A survey drone's centre fuselage needs a lower outer skin, 20 a year, from a shop that cannot laminate in moulds; y runs aft from the wing's leading edge and z up from the chines, where the upper skin joins. It meets the nose at y -350 (190 mm wide) and the tail boom at y 675 (334 mm wide), lies on frames at y -350, -130, 104, 222 and 669, and from y 228 aft leaves everything below z -60 to a removable cover. It must clear an airbag lid of 168 x 216 mm centred at y 100, two 10 mm peg sockets in a frame inside the skin at x ±80, y -24, the wing tubes at the chine between y 105 and 296, a 25 mm arming socket in the right flank at y -92, z -74, and small leads and a pressure port, and let the equipment bay breathe.

The skin is a metre long and curved both ways, so rolled sheet will not follow it, and a moulded laminate is ruled out. ABS vacuum formed over one form suits 20 a year. The section is widest at the chine and its flanks lean in by about 3 degrees or more, so it comes off the form.

The wall is 1.6 mm, stiffened by the frames. All openings are routed or drilled afterwards. The lid's opening is 169 x 217 mm, which leaves 0.5 mm all round. The peg holes are 11 mm, so the pegs bear on the sockets in the frame and not on the thin skin. At the wing tubes the edge is cut away outside x 168. An oval vent about 56 mm long in each flank lets the bay breathe. Holes of 3 mm take the aerial leads and the pressure port, and there is one further 6 mm hole low in the left flank.

CAD program (FreeCAD, mm):

```python
"""Lower shell."""

import math
import FreeCAD as App
import Part
from FreeCAD import Vector

SHELL = 1.6
SEAM = 0.08
NOSE_SEAM = -350
BELLY_SEAM = 228
BOOM_SEAM = 675
SILL_Z = 29
SILL_RISE = 4.75
FLANK_X, FLANK_FLARE, FLANK_TUCK, FLANK_LEAN = 95, 0.14, 0.055, 0.17  # the flat forward sides
BELLY_Z = -60
HULL_ROWS = [  # y, chine x, strake root x z, shoulder x z, sill x, lower crease x z, bilge x z
    (-200, 116, 114.3, 10, 110.9, 30, 109, 114.9, -20, 110.2, -106),
    (-130, 131, 120, 17, 116, 36, 113, 122, -34, 117, -107),
    (-66, 146, 125, 28, 121, 43, 117, 127, -54, 114, -109),
    (0, 162, 133, 33, 127, 48, 120, 130, -66, 111, -111),
    (55, 172, 153, 29, 137, 53, 122, 133, -72, 110, -113.2),
    (125, 175, 164, 28, 149, 58, 122, 135, -75, 110, -116),
    (228, 175, 164, 30, 151, 61, 115, 135, -75, 110, -120),
    (340, 175, 163, 31, 151, 62, 100, 140, -75, 118, -116),
    (440, 174, 161.5, 31, 149, 62, 77, 143, -75, 124, -110),
    (540, 172, 159, 31, 146, 62, 39, 144, -75, 128, -104),
    (675, 167, 154, 31.5, 141, 63, 20, 143, -75, 130, -100)]
VENT, VENT_Z = (-54, 2), (-9, -33)  # oval vent under each strake: from and to
SIDE_HOLE, SIDE_HOLE_AT = 6, (79, -66)  # low in the left side: diameter; y z
ROOT_WINDOW = (105, 296)
LOWER_WINDOW_X = (168, 169)
PATCH_FEEDS = [(-334, -44), (-296, -50)]
FEED_D = 3
STATIC_PORT_AT = (-215, -50)
ARMING_HOLE = 25
ARMING_AT = (-92, -74)
NOSE_ROWS = [(-666, 25, -19, -40), (-630, 35, -15, -60), (-580, 50, -10, -85), (-520, 67, -4, -96), (-450, 81, 0, -97)]  # y, side x z, belly z
OPENING_R = 12
AIRBAG_FLANGE = (168, 216)
AIRBAG_AT = (0, 100, -114.9)
LAUNCH_SOCKETS, LAUNCH_SOCKET_D = [(-80, -124), (80, -124)], 10  # take the pegs of the launch cradle


def tan(degrees):
    return math.tan(math.radians(degrees))


def steps(a, b, pitch):
    count = max(round(abs(b - a) / pitch), 1)
    return [a + (b - a) * k / count for k in range(count + 1)]


def between(rows, y):
    """A row at y, on fair curves that pass through the given rows without overshoot and run on straight."""
    rates = [[(v - u) / (b[0] - a[0]) for u, v in zip(a, b)] for a, b in zip(rows, rows[1:])]
    slopes = [rates[0], *([2 * p * q / (p + q) if p * q > 0 else 0 for p, q in zip(a, b)] for a, b in zip(rates, rates[1:])), rates[-1]]
    if not rows[0][0] < y < rows[-1][0]:
        k = 0 if y <= rows[0][0] else -1
        return [v + s * (y - rows[k][0]) for v, s in zip(rows[k], slopes[k])][1:]
    k = max(i for i, r in enumerate(rows) if r[0] < y)
    h = rows[k + 1][0] - rows[k][0]
    t = (y - rows[k][0]) / h
    return [(1 + 2 * t) * (1 - t) ** 2 * a + t * (1 - t) ** 2 * h * p + t * t * (3 - 2 * t) * b + t * t * (t - 1) * h * q
            for a, b, p, q in zip(rows[k], rows[k + 1], slopes[k], slopes[k + 1])][1:]


def mirrored(corners):
    return [(-x, *rest) for x, *rest in corners[::-1]]


def sill_z(y):
    return SILL_Z + (y - NOSE_SEAM) * tan(SILL_RISE)


def flank_x(y, z):
    return FLANK_X + FLANK_FLARE * (y - NOSE_SEAM) - (FLANK_LEAN * z if z > 0 else -FLANK_TUCK * z)


def hull_row(y):
    first = HULL_ROWS[0]
    if y >= first[0]:
        return between(HULL_ROWS, y)
    share = sill_z(y) / sill_z(first[0])
    strake, shoulder, crease = first[3] * share, first[5] * share, first[8]
    bilge = between([(NOSE_ROWS[-1][0], NOSE_ROWS[-1][3]), (first[0], first[10])], y)[0]
    return [flank_x(y, 0), flank_x(y, strake), strake, flank_x(y, shoulder), shoulder, flank_x(y, sill_z(y)), flank_x(y, crease), crease, flank_x(y, bilge), bilge]


def lower_section(y):
    chine, *_, lx, lz, bx, bz = hull_row(y)
    side = [(bx, bz, 9), (lx, lz, 4), (chine, 0, 6)]
    return mirrored(side) + side


def inset(corners, wall):
    """The corners of an open section moved inward by wall. The ends stay just short of its rim."""
    points, out = [Vector(c[0], c[1], 0) for c in corners], []
    for k, p in enumerate(points):
        before, after = p - points[k - 1], points[(k + 1) % len(points)] - p
        a, b = Vector(before).normalize(), Vector(after).normalize()
        turn = a.cross(b).z
        if k in (0, len(points) - 1):
            shift = b * SEAM - a * wall if k == 0 else b * wall - a * SEAM
            out.append((p + shift * (1 / turn), 0))
            continue
        rounding = min(corners[k][2], 0.45 * before.Length, 0.45 * after.Length)
        out.append((p + Vector(-a.y - b.y, a.x + b.x, 0) * (wall / (1 + a.dot(b))), max(rounding - wall * turn / (1 + a.dot(b)), 0.4)))
    return out


def width_at(corners, z):
    """Half width of a section at height z."""
    points = [(c[0], c[1]) for c in corners]
    return max(px + (qx - px) * (z - pz) / (qz - pz)
               for (px, pz), (qx, qz) in zip(points, points[1:] + points[:1]) if min(pz, qz) <= z < max(pz, qz))


def flank_seat(side, y, z):
    """A point on the lower shell's left (1) or right (-1) side, and the direction inward."""
    at = lambda y, z: Vector(side * width_at(lower_section(y), z), y, z)
    along, up = (at(y - 5, z) - at(y + 5, z)) * side, at(y, z + 1) - at(y, z)
    return at(y, z), along.cross(up).normalize()


STATIC_SEAT, ARMING_SEAT = flank_seat(-1, *STATIC_PORT_AT), flank_seat(-1, *ARMING_AT)
FLANK_HOLES = [(STATIC_SEAT, FEED_D), (ARMING_SEAT, ARMING_HOLE), (flank_seat(1, *SIDE_HOLE_AT), SIDE_HOLE)]


def contour(corners, wall=0.0):
    """The section as runs of control points: two for a flat, three for a rounded corner."""
    moved, bends = inset(corners, wall), []
    for k, (p, r) in enumerate(moved):
        if not r:
            bends.append([p])
            continue
        ends = [p + (q - p).normalize() * min(r, 0.48 * (q - p).Length) for q in (moved[k - 1][0], moved[k + 1][0])]
        bends.append([ends[0], p, ends[1]])
    runs = []
    for bend, following in zip(bends, bends[1:]):
        if len(bend) > 1:
            runs.append(bend)
        runs.append([bend[-1], following[0]])
    return runs


def band(outer, inner):
    """The runs round a wall that has these two faces."""
    return [*outer, [outer[-1][-1], inner[-1][-1]], *(run[::-1] for run in inner[::-1]), [inner[0][0], outer[0][0]]]


def wire_at(y, runs):
    edges = []
    for run in runs:
        points = [Vector(p.x, y, p.y) for p in run]
        if len(points) == 2:
            edges.append(Part.LineSegment(*points).toShape())
        else:
            curve = Part.BezierCurve()
            curve.setPoles(points)
            edges.append(curve.toShape())
    return Part.Wire(edges)


def skin(section, start, end, wall, pitch=25):
    """An open shell through the sections from start to end."""
    wires = [wire_at(y, band(contour(section(y)), contour(section(y), wall))) for y in steps(start + SEAM, end - SEAM, pitch)]
    return Part.makeLoft(wires, True, False, False, 8)


def rounded(prism, radius):
    """An upright prism with its upright edges rounded."""
    return prism.makeFillet(radius, [e for e in prism.Edges if e.BoundBox.ZLength > 1])


def root_windows(front_x, rear_x):
    half = [(front_x, ROOT_WINDOW[0]), (200, ROOT_WINDOW[0]), (200, ROOT_WINDOW[1]), (rear_x, ROOT_WINDOW[1])]
    windows = []
    for corners in (half, mirrored(half)):
        outline = Part.makePolygon([Vector(x, y, -200) for x, y in corners + corners[:1]])
        windows.append(rounded(Part.Face(outline).extrude(Vector(0, 0, 400)), 6.5))
    return windows


def slot(front, rear, width):
    """A round-ended slot from front to rear, cut upright."""
    r = width / 2
    along = (rear - front).normalize()
    across = Vector(-along.y, along.x, 0) * r
    a, b = front + along * r, rear - along * r
    outline = Part.Wire([
        Part.LineSegment(a - across, b - across).toShape(),
        Part.Arc(b - across, rear, b + across).toShape(),
        Part.LineSegment(b + across, a + across).toShape(),
        Part.Arc(a + across, front, a - across).toShape()])
    return Part.Face(outline).extrude(Vector(0, 0, 400))


def lower_openings():
    openings = root_windows(*LOWER_WINDOW_X)
    edge = lambda y, z: width_at(lower_section(y), z)
    wide = edge(sum(VENT) / 2, VENT_Z[0]) - edge(sum(VENT) / 2, VENT_Z[1])
    for side in (1, -1):
        front, rear = (Vector(side * (edge(y, sum(VENT_Z) / 2) - SHELL / 2), y, -200) for y in VENT)
        openings.append(slot(front, rear, round(wide)))
    return openings


def airbag_openings():
    x, y = AIRBAG_AT[:2]
    length, width = AIRBAG_FLANGE[0] + 1, AIRBAG_FLANGE[1] + 1
    openings = [rounded(Part.makeBox(length, width, 200, Vector(x - length / 2, y - width / 2, -200)), OPENING_R + 0.5)]
    for dx, dy in LAUNCH_SOCKETS:
        openings.append(Part.makeCylinder(LAUNCH_SOCKET_D / 2 + 0.5, 200, Vector(x + dx, y + dy, -200)))
    return openings


shell = skin(lower_section, NOSE_SEAM, BOOM_SEAM, SHELL)
cuts = [Part.makeBox(400, 500, 100, Vector(-200, BELLY_SEAM, BELLY_Z - 100))]
cuts += lower_openings()
cuts += airbag_openings()
for y, z in PATCH_FEEDS:
    cuts.append(Part.makeCylinder(FEED_D / 2, 400, Vector(-200, y, z), Vector(1, 0, 0)))
for (at, inward), d in FLANK_HOLES:
    cuts.append(Part.makeCylinder(d / 2, 4 * SHELL, at - inward * (2 * SHELL), inward))
for tool in cuts:
    shell = shell.cut(tool)

result = shell
Part.show(result)
```
